- Job: a level cross member in a welded machine frame. It joins a robot's pedestal to a leg and carries one end of a belt conveyor.
- Datum: the pedestal's side face, on the member's centre line.
- The pedestal closes the near end, except at the flank away from the leg: that is flush with the pedestal's front, and stands over its corner, which has a radius of 14 mm. The leg's flat face runs parallel to the centre line, 38.1 mm to one side, from 436 to 513 mm out. Nothing may pass 513 mm.
- Two conveyor brackets stand on top, centred 45.9 and 307.9 mm out. Each has two M6 screws 24 mm apart, in a line 5° off square to the member, the screw on the leg's side farther out.
- The screws go in from above; nobody can reach a nut below.
- Load: the conveyor's whole weight, 350 N, at worst. The robot also jerks the pedestal sideways with 200 N.
- Dry hall. 20 a year.

The leg passes beside the member, so a 76.2 mm square tube touches it with its whole flank and can be welded there. It is mild steel S235, sawn square to 509.6 mm. That leaves 3 mm for a cap over the open end within the 513 mm. At the pedestal's rounded corner the square end leaves a groove, 2.3 mm wide at the inside of the wall and 14 mm at the outside, which the weld fills.

Strength doesn't set the size. With 350 N in the middle of the 436 mm span, the moment is 38 N m, and on a section modulus of about 36,000 mm³ that is 1.1 MPa. The wall is set by the screws: 6.35 mm takes six turns of an M6 thread, so the brackets need no nuts inside the tube.

The four holes lie in two pairs, turned 5° with the conveyor. They are tapped in a jig after welding, because weld shrinkage would otherwise move them against the brackets. The cap is welded on after that, so that the holes let out the hot air while its seam closes the tube. Paint follows.

CAD program (FreeCAD, mm):

```python
"""Rear cross tube. It runs along z from the pedestal's face at z = 0; +y is its top, and +x looks toward the leg."""

import math
import FreeCAD as App
import Part
from FreeCAD import Vector

TUBE, WALL, TUBE_R = 76.2, 6.35, 9.5            # 3 in square tube
BIG = 152.4
CAP = 3
WIDTH = 665
PEDESTAL_Y = 1202
CROSS_Z = 758
HALF = TUBE / 2
BRACKET_PITCH = 24
NARROW = 104.5
RETURN_HOLE = 26
RETURN_AT, RETURN_SKEW = (359, 1580, 826), 5    # the conveyor's place in the machine, and its skew in degrees
X = Vector(1, 0, 0)
Y = Vector(0, 1, 0)
Z = Vector(0, 0, 1)
RETURN = App.Placement(Vector(*RETURN_AT), App.Rotation(Z, 180 - RETURN_SKEW))


def point(frame, *p):
    return frame.multVec(Vector(*p))


def drill(shape, d, spots, towards, depth):
    return shape.cut([Part.makeCylinder(d / 2, depth, s, towards) for s in spots])


def rounded_bar(w, h, r, length):
    bar = Part.makeBox(w, h, length, Vector(-w / 2, -h / 2, 0))
    return bar.makeFillet(r, [e for e in bar.Edges if e.BoundBox.ZLength > length / 2])


def tube(length, w=TUBE, h=TUBE, wall=WALL, r=TUBE_R):
    outer = rounded_bar(w, h, r, length)
    inner = rounded_bar(w - 2 * wall, h - 2 * wall, max(r - wall, 0.5), length)
    return outer.cut(inner)


def along_x(x, y, z):
    return App.Placement(Vector(x, y, z), App.Rotation(Y, Z, X))


CROSS_TUBES = [(TUBE, HALF), (BIG, PEDESTAL_Y + HALF)]   # x of the near end, y


def return_brackets(y):
    """Places of the two brackets that stand on the cross tube at y, their feet turned outward, clear of the belt's lower run."""
    for side in (-1, 1):
        start = point(RETURN, side * (NARROW + RETURN_HOLE), 0, 0)
        along = (start.y - y) / math.cos(math.radians(RETURN_SKEW))
        yield App.Placement(Vector(side * NARROW, along, CROSS_Z - RETURN_AT[2]), App.Rotation(Z, 90 - 90 * side))


def cross_tube(x, y, length):
    feet = [point(along_x(x, y, CROSS_Z - HALF).inverse() * RETURN * b, RETURN_HOLE, s * BRACKET_PITCH / 2, 0) for b in return_brackets(y) for s in (-1, 1)]
    return drill(tube(length), 6, feet, Vector(0, -1, 0), WALL)


result = cross_tube(*CROSS_TUBES[1], WIDTH - BIG - CAP)
Part.show(result)
```
